Two of these parts, one at the front and one at the rear, join the two track units of a machine that straddles a crop row, and carry its load.
- Each end slides in a square sleeve with a 44 mm bore, 300 mm long. At each mouth, shims glued inside its front and rear walls, 3 mm thick together, leave 41 mm fore and aft. The sleeve reaches 125 mm outboard and 175 mm inboard of its track's centre.
- Three M12 bolts run fore and aft through each sleeve, 100 and 50 mm outboard and 100 mm inboard of the track's centre.
- Track centres are set between 510 and 1,310 mm, each side in steps of 50, with all three bolts in.
- Load on each: 500 N down at mid-span, or 640 N fore and aft between its ends when one track is blocked.
- The trailer allows 1.85 m across.
- Outdoors; 200 a year.

One straight piece per beam is simplest, because the sleeves already do the sliding. I take stock 40 × 40 × 2.5 mm S235 tube, which leaves 2 mm a side in the bore. Between the shims it has 0.5 mm a side, which the bolts draw up.

The bolts reach from 155 to 755 mm either side of the middle over the whole range. That needs thirteen 13 mm holes at 50 mm pitch at each end. With 30 mm beyond the last hole, the length is 1,570 mm. The middle 310 mm needs no holes and gets none.

The holes go through the front and rear walls. For the vertical load they lie near the neutral axis: 500 × 1,310 / 4 / 4,190 mm³ = 39 MPa. Fore and aft they lie in the stressed walls, which leaves 3,050 mm³. At the widest setting 960 mm is free, so 640 × 480 / 3,050 = 101 MPa, under half of yield.

It is sawn, drilled in a jig and powder-coated.

The part in FreeCAD (millimetres):

```python
"""Crossbeam."""

import FreeCAD as App
import Part
from FreeCAD import Vector

CLEAR = {3: 3.4, 4: 4.5, 5: 5.5, 6: 6.6, 8: 9, 10: 11, 12: 13, 16: 17.5}  # clearance holes, ISO 273
CORE, CORE_R, CORE_WALL = 40, 4, 2.5  # the tube that slides in the larger one; 2 a side is room for the seam, and for the scatter of stock and weldments
HOLE_PITCH, GANTRY_BOLT = 50, 12
BEAM_L, BEAM_HOLES, BEAM_HOLE_EDGE = 1570, 13, 30


def rounded_bar(size, radius, length):
    """Square bar along z from 0, with its long edges rounded."""
    bar = Part.makeBox(size, size, length, Vector(-size / 2, -size / 2, 0))
    return bar.makeFillet(radius, [e for e in bar.Edges if e.BoundBox.ZLength > length / 2])


def square_tube(size, radius, wall, length, holes=(), hole_d=CLEAR[GANTRY_BOLT]):
    """Along z from 0, drilled through along x."""
    tube = rounded_bar(size, radius, length).cut(rounded_bar(size - 2 * wall, radius - wall, length))
    if holes:
        tube = tube.cut([Part.makeCylinder(hole_d / 2, 2 * size, Vector(-size, 0, z), Vector(1, 0, 0)) for z in holes])
    return tube


def hole_row(first, count):
    return [first + k * HOLE_PITCH for k in range(count)]


def make_crossbeam():
    row = hole_row(BEAM_HOLE_EDGE, BEAM_HOLES)
    return square_tube(CORE, CORE_R, CORE_WALL, BEAM_L, row + [BEAM_L - z for z in row])


result = make_crossbeam()
Part.show(result)
```
